A walking machine holds on to its wearer's pelvis by a belt. This part is the belt's soft lining, inside a 2 mm cloth cover.

Heights count from the hip axis.
- The cover is clamped to a rear bracket by a metal plate, 76 x 24 x 4 mm, at 121 mm. The lining lies over it. Two M4 screws in the plate, 24 mm to each side of the middle, must be reachable with a hex key.
- A frame beam behind the belt has its top at 25 mm. The belt can be set 8 mm lower than drawn.
- A back pad begins at 184 mm.
- In front of the lining at the rear lie a lumbar pad, 106 mm wide, 134 mm high and 15 mm thick, and over it a 25 mm pelvis pad. Both are held by tape that peels off.
- The thighs lift to 100 deg when sitting.
- Waists from 800 mm round; a separate tongue fills the gap in front on larger ones.
- Both hips at their peak push the belt with about 1.5 kN, to front or rear.

Needed: 100 a year.

The lining spreads the push over the pelvis and must bend to each waist, so it is one strip of 8 mm foam, cut flat and laid round. Over the 4 mm clamp plate, half its thickness is left as cushion.

It is about 774 mm long and closes to 756 mm round inside, below the smallest waist. At the rear it is tallest, from 34 to 180 mm, and ends 4 mm under the back pad. Set 8 mm lower, it still clears the beam by 1 mm. At the rear the push comes through the lumbar pad, 106 x 134 mm, so 1.5 kN gives some 106 kPa on the lining, and the foam's grade must be picked for that. At the lower front, over a width of about 270 mm, it gives 50 kPa.

Toward the front the lower edge sweeps up to 100 mm, out of the way of lifted thighs, and the height falls to 112 mm.

Two 10 mm holes let the hex key through to the clamp screws. Once the pads in front of them are lifted away, the belt comes off without peeling the lining.

The part in FreeCAD (millimetres):

```python
"""Waist belt: its foam lining, in place. x to the wearer's left, y to the rear, z up from the floor; the hip axis is at z = 1220."""

import math
import FreeCAD as App
import Part
from FreeCAD import Vector

BEAM_D = 30
BEAM_Y = 166
BEAM_REAR = BEAM_Y + BEAM_D / 2
BRACKET_T = 5
BRACKET_BACK = BEAM_REAR - BRACKET_T
BELT_SCREWS = [(x, 1341) for x in (-24, 24)]
BELT_FLAT = 43
BELT_R = 98
BELT_T = 10
CLOTH_T = 2  # cover of belt and back pad
BELT_Y = BRACKET_BACK - BELT_R - BELT_T / 2
BELT_REAR, BELT_SIDE, BELT_FRONT = (1254, 1400), (1274, 1412), (1320, 1432)


def sin(degrees):
    return math.sin(math.radians(degrees))


def cos(degrees):
    return math.cos(math.radians(degrees))


def outline(*corners):
    """The edges of a closed outline from corners (x, y, radius)."""
    points, runs = [Vector(x, y, 0) for x, y, _ in corners], []
    for k, (_, _, radius) in enumerate(corners):
        p = points[k]
        a = (points[k - 1] - p).normalize()
        b = (points[(k + 1) % len(points)] - p).normalize()
        half = math.degrees(a.getAngle(b)) / 2
        back = radius * cos(half) / sin(half)
        middle = (a + b).normalize() * (radius / sin(half) - radius)
        runs.append((p + a * back, p + middle, p + b * back))
    edges = []
    for run, following in zip(runs, runs[1:] + runs[:1]):
        edges.append(Part.Arc(*run).toShape())
        edges.append(Part.LineSegment(run[-1], following[0]).toShape())
    return edges


class Course:
    """The middle line of a bent strip in the xy plane: straights (length) and arcs (radius, degrees to the left)."""

    def __init__(self, start, heading, *legs):
        self.start, self.heading = Vector(*start), heading
        self.legs = [(leg[0] * math.radians(abs(leg[1])), *leg) if isinstance(leg, tuple) else (leg, 0, 0) for leg in legs]
        self.length = sum(leg[0] for leg in self.legs)

    def at(self, s, left=0, z=0):
        p, heading = self.start, self.heading
        for k, (length, radius, turn) in enumerate(self.legs):
            run = s if k == len(self.legs) - 1 else min(s, length)
            swing, r = turn * run / length, math.copysign(radius, turn)
            if turn:
                p = p + Vector(sin(heading + swing) - sin(heading), cos(heading) - cos(heading + swing), 0) * r
            else:
                p = p + Vector(cos(heading), sin(heading), 0) * run
            heading, s = heading + swing, s - run
            if s <= 0:
                break
        return p + Vector(-sin(heading) * left, cos(heading) * left, z)

    def plan(self, thickness, z):
        edges, s, t = [], 0, thickness / 2
        for length, _, turn in self.legs:
            for left in (-t, t):
                a, m, b = [self.at(s + length * f, left, z) for f in (0, 0.5, 1)]
                edges.append((Part.Arc(a, m, b) if turn else Part.LineSegment(a, b)).toShape())
            s += length
        for end in (0, s):
            edges.append(Part.LineSegment(self.at(end, -t, z), self.at(end, t, z)).toShape())
        return Part.Face(Part.Wire(Part.sortEdges(edges)[0]))

    def wall(self, edges, thickness):
        """The cut edge that an outline of the flat pattern (length, z) makes in the bent strip."""
        faces = []
        for edge in edges:
            count = max(4, int(edge.Length / 4))
            flat = edge.discretize(count + 1)
            rails = []
            for left in (-thickness, thickness):
                curve = Part.BSplineCurve()
                curve.interpolate(Points=[self.at(p.x, left, p.y) for p in flat],
                                  Parameters=[float(k) for k in range(count + 1)])
                rails.append(curve.toShape())
            faces.append(Part.makeRuledSurface(*rails))
        return Part.Shell(faces)


def belt_course(radius):
    """From the middle of the front, round by the left side."""
    return Course((1, BELT_Y - radius, 0), 0, BELT_FLAT - 1, (radius, 180), 2 * BELT_FLAT, (radius, 180), BELT_FLAT - 1)


def waist_belt():
    radius, thick = BELT_R - CLOTH_T / 2, BELT_T - CLOTH_T
    course = belt_course(radius)
    length, side = course.length, BELT_FLAT + radius * math.pi / 2

    def edge(k):
        return [(3, BELT_FRONT[k], 12), (BELT_FLAT + 30, BELT_FRONT[k], 150),
                (side + 20, BELT_SIDE[k], 150), (length / 2 - BELT_FLAT, BELT_REAR[k], 150)]

    def whole(k):
        return edge(k) + [(length - s, z, r) for s, z, r in edge(k)[::-1]]

    spare = 2
    bottom, top = BELT_REAR[0] - spare, BELT_FRONT[1] + spare
    blank = course.plan(thick, bottom).extrude(Vector(0, 0, top - bottom))
    wall = course.wall(outline(*whole(0), *whole(1)[::-1]), thick)
    # the belt is the larger piece, the offcut around it the smaller
    pieces, _ = blank.generalFuse([wall])
    return max(pieces.Solids, key=lambda p: p.Volume)


hole = 10

belt = waist_belt()
for x, z in BELT_SCREWS:
    belt = belt.cut(Part.makeCylinder(hole / 2, BELT_T, Vector(x, BRACKET_BACK, z), Vector(0, -1, 0)))

result = belt
Part.show(result)
```
